One shaft carries a servo motor's rotor, drives the machine and turns the encoder. Stations run rearward from the mounting face.
- Output: 19 h6 from -55; key 6 x 6 x 40 starting 2.5 from the tip; M6, 22 deep.
- Lip seal: 22 track, lip at about 1.
- Fixed bearing, bore 25: 7 to 22, with a 1.2 circlip in front.
- Rotor core, bore 30 H7: 40 to 100, on a 6 mm key, with a pressed 4 mm ring at each end. All come on from the front.
- Sliding bearing, bore 17: 117.5 to 129.5.
- Encoder hub: bore 9, from 139.3 to its floor at 157.3, with a flat 3.9 from the axis in line with the core key; M4 screw.
- 600 N radial at -27.5, 180 N axial, 12 N m, 3500 rpm.
- 20,000 a year.

Every seat has to run true to the others, so the shaft is C45 turned from bar and ground between 60 degree centres in the mouths of its two end threads.

Since the rotor's pieces come on from the front, diameters climb from the tip: 19, 22, 25, 30, then a 34 collar at 104 that stops the rear ring. The core seat is r6, 0.007 to 0.041 tight in H7. Undercuts at the bearings' shoulders and at the collar let the grinding wheel and the fitted part reach the corner.

Bending is worst at the 19 mm step: 600 N x 20.5 mm / 673 mm³ = 18 MPa, low for this steel. At 12 N m the output key presses with 1260 N on 34 x 3 mm of the keyway's flank, or 12 MPa.

The seal's track is induction hardened to at least 55 HRC from -5 to 2, about 1 mm deep. At 3500 rpm its 22 mm run under the lip at 4.0 m/s, where a shaft seal wants 55 HRC, and 45 HRC even at lower speeds; C45 from the bar has only about 200 HB, and the lip would wear a groove in it and leak. The track is ground after hardening, which takes out the distortion of the quench. The hard band stops short of the output keyway and the circlip's groove, whose sharp corners could crack in the quench.

Both keyways and the tail's flat lie on one side. One holding cuts all three, and the encoder is clocked to the rotor.

The part in FreeCAD (millimetres):

```python
"""Shaft."""

import FreeCAD as App
import Part
from FreeCAD import Vector
import math

FLANGE_T = 12
HOUSING_L = 111
SHIELD_T = 12
REAR_AT = FLANGE_T + HOUSING_L
PRESS = 0.02
LEAD_IN = 0.5
CORE_SHRINK = 0.035  # 30 H7/r6 in the rotor's two packs, fitted at 200 C: 0.007 at the least and 0.041 at the most
SEAL_BORE = 22
FRONT_BEARING, FRONT_BEARING_AT = (25, 52, 15), 7  # 6205, sealed, clearance C3, fixed in an M6 seat
REAR_BEARING, REAR_BEARING_AT = (17, 40, 12), 117.5  # 6203, sealed, floating
FRONT_BEARING_END = FRONT_BEARING_AT + FRONT_BEARING[2]
CLIP_GROOVE_D = 23.9
CLIP_GROOVE_W = 1.3
STACK_L = 60
STACK_AT = 40
STACK_END = STACK_AT + STACK_L
CORE_BORE = 30
CORE_KEY_L = 56
BALANCE_T = 4
SHAFT_D, SHAFT_OUT = 19, 55  # 19 h6 with a DIN 6885 keyway and M6 in its end
KEY_W, KEY_L, KEY_FROM_TIP, KEYWAY_DEPTH = 6, 40, 2.5, 3.5
TIP_TAP, TIP_THREAD, TIP_CHAMFER = 6, 22, 1
TRACK_AT, JOURNAL_AT = -7, 3.5  # the seal's track is induction hardened to 55 HRC from -5 to 2, then ground
COLLAR_D, COLLAR_L, ABUTMENT_D = 34, 3, 22
NECK_D, TAIL_D, TAIL_L, TAIL_TAP, TAIL_THREAD = 14, 9, 19, 4, 11
FLAT_R, FLAT_L = 3.9, 9  # on the tail, in line with the core's key: it clocks the encoder to the magnets
CENTRE_LAND = 0.6  # of the 60 degree centre in each end, beyond its thread
UNDERCUT_W, UNDERCUT_DEPTH = 1.3, 0.3
COLLAR_AT = STACK_END + BALANCE_T
KEY_AT, CORE_KEY_AT = -SHAFT_OUT + KEY_FROM_TIP + KEY_L / 2, STACK_AT + STACK_L / 2
COVER_PILOT_H = 3.5
LEAF_AT = REAR_AT + SHIELD_T + COVER_PILOT_H
LEAF_T = 0.3
ENCODER_PAD = 0.5
ENCODER_AT = LEAF_AT + LEAF_T + ENCODER_PAD
HUB_BORE_L = 18
TAIL_END = ENCODER_AT + HUB_BORE_L  # the hub's floor is clamped on the end of the shaft
TAIL_AT = TAIL_END - TAIL_L
TAP_DRILL = {2.5: 2.05, 3: 2.5, 4: 3.3, 5: 4.2, 6: 5}
PITCH = {2.5: 0.45, 3: 0.5, 4: 0.7, 5: 0.8, 6: 1}
UNDER_TAP, DRILL_POINT = 2.5, 140  # pitches drilled beyond a blind thread


def half_section(points):
    """(radius, z) points, to be revolved about z."""
    corners = [Vector(r, 0, z) for r, z in points]
    return Part.Face(Part.makePolygon(corners + corners[:1]))


def turned(section):
    return section.revolve(Vector(0, 0, 0), Vector(0, 0, 1), 360)


def turned_away(path, radius):
    """The ring of metal that lies between a turned path and the given radius."""
    return turned(half_section([*path, (radius, path[-1][1]), (radius, path[0][1])]))


def drilled_depth(size, thread):
    return thread + UNDER_TAP * PITCH[size]


def tapped_hole(size, thread):
    """A blind tapped hole that runs from z = 0 down."""
    r, depth = TAP_DRILL[size] / 2, drilled_depth(size, thread)
    tip = depth + r / math.tan(math.radians(DRILL_POINT / 2))
    return turned(half_section([(0, 0), (size / 2, 0), (size / 2, -thread), (r, -thread), (r, -depth), (0, -tip)]))


TRACK_D, FRONT_JOURNAL_D, CORE_SEAT_D, REAR_JOURNAL_D = SEAL_BORE, FRONT_BEARING[0] + 0.01, CORE_BORE + CORE_SHRINK, REAR_BEARING[0] + 0.01
KEYWAY_W = KEY_W - PRESS
REAR_JOURNAL_END = REAR_BEARING_AT + REAR_BEARING[2] + 1
FRONT_STEPS = [(SHAFT_D - 0.01, -SHAFT_OUT, TRACK_AT, TIP_CHAMFER, True), (TRACK_D, TRACK_AT, JOURNAL_AT, LEAD_IN, True),
               (FRONT_JOURNAL_D, JOURNAL_AT, FRONT_BEARING_END, LEAD_IN, True), (CORE_SEAT_D, FRONT_BEARING_END, COLLAR_AT, LEAD_IN, True)]
REAR_STEPS = [(TAIL_D - PRESS, TAIL_END, TAIL_AT, LEAD_IN, True), (NECK_D, TAIL_AT, REAR_JOURNAL_END, LEAD_IN, False),
              (REAR_JOURNAL_D, REAR_JOURNAL_END, REAR_BEARING_AT, LEAD_IN, True), (ABUTMENT_D, REAR_BEARING_AT, COLLAR_AT + COLLAR_L, LEAD_IN, False),
              (COLLAR_D, COLLAR_AT + COLLAR_L, COLLAR_AT, LEAD_IN, False)]
SHAFT_GROOVES = [(CLIP_GROOVE_D, FRONT_BEARING_AT - CLIP_GROOVE_W),
                 *[(d - 2 * UNDERCUT_DEPTH, end - UNDERCUT_W) for d, _, end, _, _ in FRONT_STEPS[2:]],
                 *[(d - 2 * UNDERCUT_DEPTH, end) for d, _, end, _, ground in REAR_STEPS if ground]]
KEYWAYS = [(KEY_AT, KEY_L, SHAFT_D / 2 - KEYWAY_DEPTH), (CORE_KEY_AT, CORE_KEY_L, CORE_BORE / 2 - KEYWAY_DEPTH)]


def stepped_path(steps):
    """(radius, z) along the steps of one end of the shaft."""
    path = []
    for d, start, end, chamfer_size, _ in steps:
        path += [(d / 2 - chamfer_size, start), (d / 2, start + chamfer_size * (1 if end > start else -1)), (d / 2, end)]
    return path


def centre_cone(size):
    """Radius and depth of the 60 degree centre in the mouth of a thread; the shaft is ground between the two."""
    radius = size / 2 + CENTRE_LAND
    return radius, radius / math.tan(math.radians(30))


def keyway(middle, length, floor):
    """A round-ended slot along z, cut from its floor out towards -y."""
    r, y = KEYWAY_W / 2, -floor
    low, high = middle - length / 2 + r, middle + length / 2 - r
    wire = Part.Wire([
        Part.LineSegment(Vector(r, y, low), Vector(r, y, high)).toShape(),
        Part.Arc(Vector(r, y, high), Vector(0, y, high + r), Vector(-r, y, high)).toShape(),
        Part.LineSegment(Vector(-r, y, high), Vector(-r, y, low)).toShape(),
        Part.Arc(Vector(-r, y, low), Vector(0, y, low - r), Vector(r, y, low)).toShape(),
    ])
    return Part.Face(wire).extrude(Vector(0, -KEY_W, 0))


shaft = turned(half_section([(0, -SHAFT_OUT), *stepped_path(FRONT_STEPS), *stepped_path(REAR_STEPS)[::-1], (0, TAIL_END)]))
for root, z in SHAFT_GROOVES:
    shaft = shaft.cut(turned_away([(root / 2, z), (root / 2, z + UNDERCUT_W)], COLLAR_D))
shaft = shaft.removeSplitter()

tip_end = App.Placement(Vector(0, 0, -SHAFT_OUT), App.Rotation(Vector(1, 0, 0), 180))
tail_end = App.Placement(Vector(0, 0, TAIL_END), App.Rotation())
for end, size, thread in ((tip_end, TIP_TAP, TIP_THREAD), (tail_end, TAIL_TAP, TAIL_THREAD)):
    radius, depth = centre_cone(size)
    centre = Part.makeCone(0, radius, depth, Vector(0, 0, -depth))
    for tool in (tapped_hole(size, thread), centre):
        shaft = shaft.cut(tool.transformed(end.toMatrix()))

shaft = shaft.cut(Part.makeBox(TAIL_D, TAIL_D, FLAT_L, Vector(-TAIL_D / 2, -FLAT_R - TAIL_D, TAIL_END - FLAT_L)))
for middle, length, floor in KEYWAYS:
    shaft = shaft.cut(keyway(middle, length, floor))

result = shaft.removeSplitter()
Part.show(result)
```
